- Holds the moving end of a cable drag chain on a robot's lift carriage.
- Datum: the front face of the carriage's tab, midway between its two M6 threads, which are 22 mm apart in height.
- The chain's end link has two M6 threads at the same heights, 107 mm further out. Its front face lies 95 mm behind the tab's, and the chain's middle 38 mm behind that.
- The tab is 45 mm high and ends 12 mm beyond its threads.
- A fitter can reach both pairs of screws only from the front.
- Load: up to 50 N in any direction from chain and leads, at 0.6 m/s.
- Dust, and the odd knock. One per robot, 40 robots a year.

Two parallel faces, 95 mm apart in depth, call for a Z. I fold it from one strip of 6 mm S235, laser-cut, 45 mm wide to match the tab, and zinc-plate it.

Both end legs face forwards, so all four screws go in from the front. The middle leg runs straight back, beyond the tab's end. The inside radius of each fold equals the thickness, which S235 takes without cracking.

A 50 N pull square to the tab bends the strip most at the tab's screws: 50 x 107 = 5.4 N m. The two 6.6 mm holes leave 31.8 mm of width there, so the stress is 28 MPa. A level pull aslant is worse: the chain's middle is 107 mm out from these screws and 133 mm behind the tab's face, so the lever grows to 171 mm. That makes 8.5 N m and 45 MPa, a fifth of S235's yield point.

The chain's weight acts along the strip's 45 mm width, but 133 mm behind the tab's face, so it twists the front leg: 50 x 133 = 6.7 N m, or about 13 MPa of shear. The strip is no stiffer that way than against the square pull.

Each end runs 14 mm past its screws.

The part in CadQuery (millimetres):

```python
"""Chain carrier. Z is up and the front looks toward -Y; the brief's datum lies at X 228, Y -268, Z 0."""

import cadquery as cq

CLEAR = {3: 3.4, 4: 4.5, 5: 5.5, 6: 6.6, 8: 9, 10: 11, 12: 13.5, 16: 17.5, 20: 24}  # ISO 273


def both(size, middle=0):
    return middle - size, middle + size


def grid(xs, ys):
    return [(x, y) for x in xs for y in ys]


column_d = 350
face_t = 12
face_y = -column_d / 2 - face_t
block_h = 55
bed_t = 3
rail_seat_y = face_y - bed_t
carriage_y = rail_seat_y - block_h - bed_t
carriage_w = 300
carriage_t = 20
carriage_front = carriage_y - carriage_t
tab_l = 90
tab_h = 45
tab_z = 2105
tab_screws = grid((carriage_w / 2 + tab_l - 12,), both(11, tab_z))
drag_y = -135
drag_w = 60
drag_end = (335, 2055)
end_link_t = 8
end_link_screws = grid((0,), both(11, tab_z - drag_end[1]))
bracket_t, bracket_leg, bracket_end = 6, 36, 14
carrier_y = drag_y - (drag_w / 2 + end_link_t + bracket_t / 2)
carrier_x = drag_end[0] - bracket_leg
carrier_foot = carriage_front - bracket_t / 2

start_x, end_x = tab_screws[0][0] - bracket_end, drag_end[0] + bracket_end
web_left, web_right = both(bracket_t / 2, carrier_x)
foot_front, foot_back = both(bracket_t / 2, carrier_foot)
end_front, end_back = both(bracket_t / 2, carrier_y)


def corners(*points):
    """Upright edges at two corners of the section."""
    a, b = [cq.selectors.NearestToPointSelector((x, y, 0)) for x, y in points]
    return a + b


def holes(part, origin, points, d, depth):
    plane = cq.Workplane("XZ", origin=origin)
    return part.cut(plane.pushPoints(points).circle(d / 2).extrude(-depth))


part = (
    cq.Workplane("XY")
    .workplane(offset=-tab_h / 2)
    .polyline([
        (start_x, foot_front),
        (web_right, foot_front),
        (web_right, end_front),
        (end_x, end_front),
        (end_x, end_back),
        (web_left, end_back),
        (web_left, foot_back),
        (start_x, foot_back),
    ])
    .close()
    .extrude(tab_h)
    # inner radii of the bends, then the outer ones
    .edges(corners((web_left, foot_back), (web_right, end_front)))
    .fillet(bracket_t)
    .edges(corners((web_right, foot_front), (web_left, end_back)))
    .fillet(2 * bracket_t)
)
part = holes(part, (0, carriage_front - bracket_t, -tab_z), tab_screws, CLEAR[6], bracket_t)
part = holes(part, (drag_end[0], end_front, drag_end[1] - tab_z), end_link_screws, CLEAR[6], bracket_t)

result = part
```
